Body of a compact air cylinder, 32 mm bore, 45 mm stroke, 10 bar. Datum: rod-end face.
- Rod collar: 33.12 mm body, inner face at 14.5; 34.8 mm brim from 4.7 to 6.0; held by a DIN 472 35 x 1.5 ring.
- Head collar: same body, inner face at 71.5; M36 x 1 thread; 38 mm flange seats at 85.5.
- Collar O-rings are 33.8 mm across when fitted, the piston seal 33.
- R 1/8 fittings at 12.5 and 73, 7.5 mm of thread. Air enters around the collars' 29 mm noses, 3 mm long.
- Four M5 socket screws on a 34 mm square, heads sunk at either end.
- Sensors slide lengthwise on DIN 562 M3 nuts. Their bodies lie 4.3 to 11.3 mm off the nut's line and reach 2.6 mm below their seat.
- A sensor magnet rides on the piston.
- Section within 50 x 55 mm.
- 3,000 a year.

The section is constant apart from the ends and ports, so I extrude it in 6063-T6, which also lets the magnet's field through. The 45 mm square leaves 1 mm outside the screw counterbores. Sensor rails sit in 3 mm troughs on three sides, so they don't widen the body.

A port needs 10.7 mm of depth over a seat of 16.6 mm radius. A 6 mm ridge on the fourth side provides it, with 1.2 mm to spare. The 8.7 mm hole must be finished with a flat floor, as drawn: an ordinary 118° drill point is 2.6 mm long and would break into the seat.

The seats are 33.2 mm and run past the port openings, so the 33 mm piston seal passes these without being cut. Cones of 15° then squeeze it into the bore. The mouths, 35 mm and M36, let the O-rings through untouched.

The bore is honed, hard anodised and polished to Ra 0.4 for the seal. The thinnest wall is 0.8 mm, between the circlip groove and a rail slot, outside the O-ring and so free of pressure.

The model, in CadQuery:

```python
"""Cylinder tube. Its bore is honed, hard anodised and polished to 32 H9 and Ra 0.4 or finer."""

import cadquery as cq
from math import radians, tan

BORE = 32
STROKE = 45
EDGE = 0.3  # lead-in on bores and spigots
TUBE_W = 45
TUBE_L = 40.5 + STROKE
CORNER_D = 60
TROUGH_W, TROUGH_DEPTH, TROUGH_BANK = 28.8, 3, 45
TROUGH_FLOOR = TUBE_W / 2 - TROUGH_DEPTH
RAIL_W, RAIL_SLOT, RAIL_LIP = 8.2, 4.3, 1.1
RAIL_NUT_W, RAIL_NUT_T, RAIL_PLAY = 5.5, 1.8, 0.3  # DIN 562 M3
LIP_R = 0.2  # leaves the nut a flat to bear on
RAIL_INSIDE, RAIL_ROOM = RAIL_NUT_W + 2 * LIP_R, RAIL_NUT_T + RAIL_PLAY  # under the lips
RAIL_SIDES = (90, 180, 270)
PROFILE_R = 0.3
RIDGE_W, RIDGE_H, RIDGE_R = 18, 6, 1.5  # port ridge on the fourth side; it leaves 1.2 under each port
BOLT_PITCH, BOLT_HOLE = 34, 5.5  # for four ISO 4762 M5 bolts
BOLT_CBORE, BOLT_CBORE_DEPTH = 9, 7  # at both ends
PORT_D = 9.728
PORT_THREAD_L = 7.5
PORT_TAP_DEPTH = PORT_THREAD_L + 1.8  # with the tap's lead of two pitches
PORT_DRILL, PORT_DEPTH, ORIFICE_D = 8.7, PORT_TAP_DEPTH + 1.4, 2.5
PORT_INSET = 12.5
PORT_FACE = TUBE_W / 2 + RIDGE_H
PORTS_Z = (PORT_INSET, TUBE_L - PORT_INSET)
SEAT_D, SEAT_END = 33.2, 14  # collar seats: they run on past the orifices, clear of the fitted piston seal's 33
MOUTH_DEPTH = 6  # of the circlip's bore and of the head thread, which the O-rings pass untouched
SEAT_LEAD_D, SEAL_LEAD_ANGLE = 34, 15  # cones into seats and bore; the fitted O-rings are 33.8 across
RING_BORE, RING_GROOVE_D, RING_GROOVE_W, RING_RIM = 35, 37, 1.6, 3  # DIN 472 35 x 1.5
HEAD_THREAD = 36
HEAD_RELIEF_D, HEAD_RELIEF_W = 36.2, 1.3


def cone(d1, d2, z, angle):
    """The two (diameter, z) ends of a cone that starts at z and slopes by an angle to the axis."""
    return [(d1, z), (d2, z + abs(d2 - d1) / 2 / tan(radians(angle)))]


def turned(outline):
    """Solid of revolution between the Z axis and an outline of (diameter, z) points."""
    points = [(0, outline[0][1]), *[(d / 2, z) for d, z in outline], (0, outline[-1][1])]
    return cq.Workplane("XZ").polyline(points).close().revolve(360, (0, 0), (0, 1))


def rail_trough():
    """The space to cut from the +Y side, around and inside the rail."""
    top = TUBE_W / 2
    floor_w = TROUGH_W - 2 * TROUGH_DEPTH / tan(radians(TROUGH_BANK))
    middle = top - TROUGH_DEPTH / 2
    rail = cq.Workplane("XY").center(0, middle).rect(RAIL_W, TROUGH_DEPTH).extrude(TUBE_L)
    slot = cq.Workplane("XY").center(0, middle).rect(RAIL_SLOT, TROUGH_DEPTH).extrude(TUBE_L)
    inside = (
        cq.Workplane("XY")
        .center(0, top - RAIL_LIP - RAIL_ROOM / 2)
        .rect(RAIL_INSIDE, RAIL_ROOM)
        .extrude(TUBE_L)
    )
    return (
        cq.Workplane("XY")
        .polyline([
            (-TROUGH_W / 2, top),
            (-floor_w / 2, TROUGH_FLOOR),
            (floor_w / 2, TROUGH_FLOOR),
            (TROUGH_W / 2, top),
        ])
        .close()
        .extrude(TUBE_L)
        .cut(rail)
        .union(slot.union(inside))
    )


def under_lip(edge):
    """Whether a lengthwise edge lies at the underside of a rail's lips."""
    c = edge.Center()
    return abs(max(abs(c.x), abs(c.y)) - TUBE_W / 2 + RAIL_LIP) < 0.001


def extrusion():
    """The extrusion without its holes; the port ridge points along +X."""
    body = (
        cq.Workplane("XY")
        .rect(TUBE_W, TUBE_W)
        .extrude(TUBE_L)
        .intersect(cq.Workplane("XY").circle(CORNER_D / 2).extrude(TUBE_L))
    )
    trough = rail_trough()
    for side in RAIL_SIDES:
        body = body.cut(trough.rotate((0, 0, 0), (0, 0, 1), side - 90))
    body = body.edges("|Z").filter(lambda e: not under_lip(e)).fillet(PROFILE_R)
    body = body.edges("|Z").filter(under_lip).fillet(LIP_R)
    ridge = cq.Workplane("XY").center(TUBE_W / 2, 0).rect(2 * RIDGE_H, RIDGE_W).extrude(TUBE_L)
    return (
        body.union(ridge)
        .edges("|Z")
        .filter(lambda e: e.Center().x > TROUGH_FLOOR and abs(e.Center().y) < RIDGE_W)
        .fillet(RIDGE_R)
    )


SEAT = cone(SEAT_LEAD_D, SEAT_D, MOUTH_DEPTH, SEAL_LEAD_ANGLE) + cone(SEAT_D, BORE, SEAT_END, SEAL_LEAD_ANGLE)
ROD_MOUTH = [
    (RING_BORE + 2 * EDGE, 0),
    (RING_BORE, EDGE),
    (RING_BORE, RING_RIM),
    (RING_GROOVE_D, RING_RIM),
    (RING_GROOVE_D, RING_RIM + RING_GROOVE_W),
    (RING_BORE, RING_RIM + RING_GROOVE_W),
    (RING_BORE, MOUTH_DEPTH),
]
HEAD_MOUTH = [
    (HEAD_RELIEF_D, TUBE_L - MOUTH_DEPTH),
    (HEAD_RELIEF_D, TUBE_L - MOUTH_DEPTH + HEAD_RELIEF_W),
    (HEAD_THREAD, TUBE_L - MOUTH_DEPTH + HEAD_RELIEF_W),
    (HEAD_THREAD, TUBE_L),
]

bore = ROD_MOUTH + SEAT + [(d, TUBE_L - depth) for d, depth in reversed(SEAT)] + HEAD_MOUTH
ports = [(0, z) for z in PORTS_Z]

result = (
    extrusion()
    .cut(turned(bore))
    # bolt holes, counterbored from the head end and then from the rod end
    .copyWorkplane(cq.Workplane("XY", origin=(0, 0, TUBE_L)))
    .rarray(BOLT_PITCH, BOLT_PITCH, 2, 2)
    .cboreHole(BOLT_HOLE, BOLT_CBORE, BOLT_CBORE_DEPTH)
    .copyWorkplane(cq.Workplane("YX"))
    .rarray(BOLT_PITCH, BOLT_PITCH, 2, 2)
    .hole(BOLT_CBORE, BOLT_CBORE_DEPTH)
    # ports
    .copyWorkplane(cq.Workplane("YZ", origin=(PORT_FACE, 0, 0)))
    .pushPoints(ports)
    .cboreHole(PORT_DRILL, PORT_D, PORT_TAP_DEPTH, PORT_DEPTH)
    .pushPoints(ports)
    .hole(ORIFICE_D, PORT_FACE)
)
```
